- 2,000 a year, for the inside of a service robot's column.
- It carries the amplifier board and holds the upper body's rear cover at two points.
- Datum: centre plane x = 0, rear face of the two uprights y = 0 (rearward is minus), floor z = 0.
- Uprights: M3 threads at x = ±77.5, z = 484 and 544.
- Board: 124 x 76 mm, upright, centred at z = 518, its back at y = 6. Holes at ±58 and ±34.
- Upper cover: two bosses end at y = -50, x = ±40, z = 593. Their 2.9 mm screws enter from the front.
- Column cover: its rear wall reaches y = -46 and ends at z = 574. Its 10 mm screw wells meet the uprights at x = ±77.5, z = 565.
- A speaker box begins at z = 609.
- Load: 20 N on the upper cover, in any direction.

The board sits between the uprights, while the cover's bosses lie 50 mm behind them, beyond the column's own cover. A single sheet bent twice reaches both. It runs up the uprights, steps back at z = 582, over the column cover's edge, and turns up again to meet the bosses.

I use 2 mm 5052-H32, cut by laser and bent. If 20 N pushes down on the upturned edge, the step bends with 20 × 48 = 960 N mm. It is 104 mm wide, so the stress is 960/(104 × 2²/6) = 14 MPa.

Above z = 551 the plate narrows to x = ±66, which clears the column cover's screw wells by about 6 mm. Four pressed standoffs hold the board. A 92 x 52 mm opening behind it leaves its back open to the air. The screw holes are 3.8 mm. The plate's four M3 screws are tightened first, since the column cover hides them before the upper cover goes on. The upper cover then lines up by the play round its own 2.9 mm screws, (3.8 - 2.9)/2 = 0.45 mm each way.

The model, in CadQuery:

```python
"""Column plate."""

import cadquery as cq

SIDES = (-1, 1)
COLUMN_Y = 20
CLEAR = {2: 2.4, 2.5: 2.9, 3: 3.4, 4: 4.5, 5: 5.5}
CLINCH_HOLE = {3: 4.2, 4: 5.4, 5: 6.4}


def both(*points):
    """Each point and its mirror image across the robot."""
    return [(s * p[0], *p[1:]) for p in points for s in SIDES]


UPRIGHT_HALF = 20
UPRIGHT_SCREW_X = 77.5
UPRIGHT_REAR = COLUMN_Y - UPRIGHT_HALF
COLUMN_PLATE_Z = (484, 544)
COLUMN_PLATE_PATH = ((UPRIGHT_REAR - 1, 476), (UPRIGHT_REAR - 1, 582), (-49, 582), (-49, 601))
AMPLIFIER_Z = 518
AMPLIFIER_HOLES = (58, 34)
UPPER_BOSSES = both((40, 593))


def mirrored(points):
    """An outline from its right half."""
    return [*points, *((-p[0], *p[1:]) for p in reversed(points))]


def bend(y, z):
    """Selects the edge across the sheet at (y, z)."""
    return cq.selectors.NearestToPointSelector((0, y, z))


PLATE_SCREWS = [(x, z) for z in COLUMN_PLATE_Z for x, in both((UPRIGHT_SCREW_X,))]

# The folded sheet: thickness 2, inner bend radius 2
t, r = 2, 2
h = t / 2
(rear, bottom), (_, shelf), (front, _), (_, top) = COLUMN_PLATE_PATH
sheet = (
    cq.Workplane("YZ")
    .polyline([
        (rear + h, bottom), (rear + h, shelf + h), (front + h, shelf + h), (front + h, top),
        (front - h, top), (front - h, shelf - h), (rear - h, shelf - h), (rear - h, bottom),
    ])
    .close()
    .extrude(85, both=True)
    .edges(bend(rear + h, shelf + h) + bend(front - h, shelf - h))
    .fillet(r + t)
    .edges(bend(rear - h, shelf - h) + bend(front + h, shelf + h))
    .fillet(r)
)

# The outline seen from the front, with its two inner corners at the shoulders
shoulders = cq.selectors.BoxSelector((-67, -71, 550), (67, 11, 552))
outline = (
    cq.Workplane("XZ", origin=(0, 10, 0))
    .polyline(mirrored([(85, bottom), (85, 551), (66, 551), (66, 560), (52, 570), (52, top)]))
    .close()
    .extrude(80)
    .edges(cq.selectors.ParallelDirSelector(cq.Vector(0, 1, 0)) - shoulders)
    .fillet(4)
    .edges(shoulders)
    .fillet(3)
)

# The amplifier window
window = (
    cq.Workplane("XZ", origin=(0, UPRIGHT_REAR, AMPLIFIER_Z))
    .rect(92, 52)
    .extrude(t)
    .edges("|Y")
    .fillet(8)
)

result = (
    sheet.intersect(outline)
    .cut(window)
    .copyWorkplane(cq.Workplane("XZ", origin=(0, -60, 0)))
    .pushPoints(PLATE_SCREWS + UPPER_BOSSES)
    .hole(CLEAR[3] + 0.4)
    .copyWorkplane(cq.Workplane("XZ", origin=(0, -60, AMPLIFIER_Z)))
    .rarray(2 * AMPLIFIER_HOLES[0], 2 * AMPLIFIER_HOLES[1], 2, 2)
    .hole(CLINCH_HOLE[3])
)
```
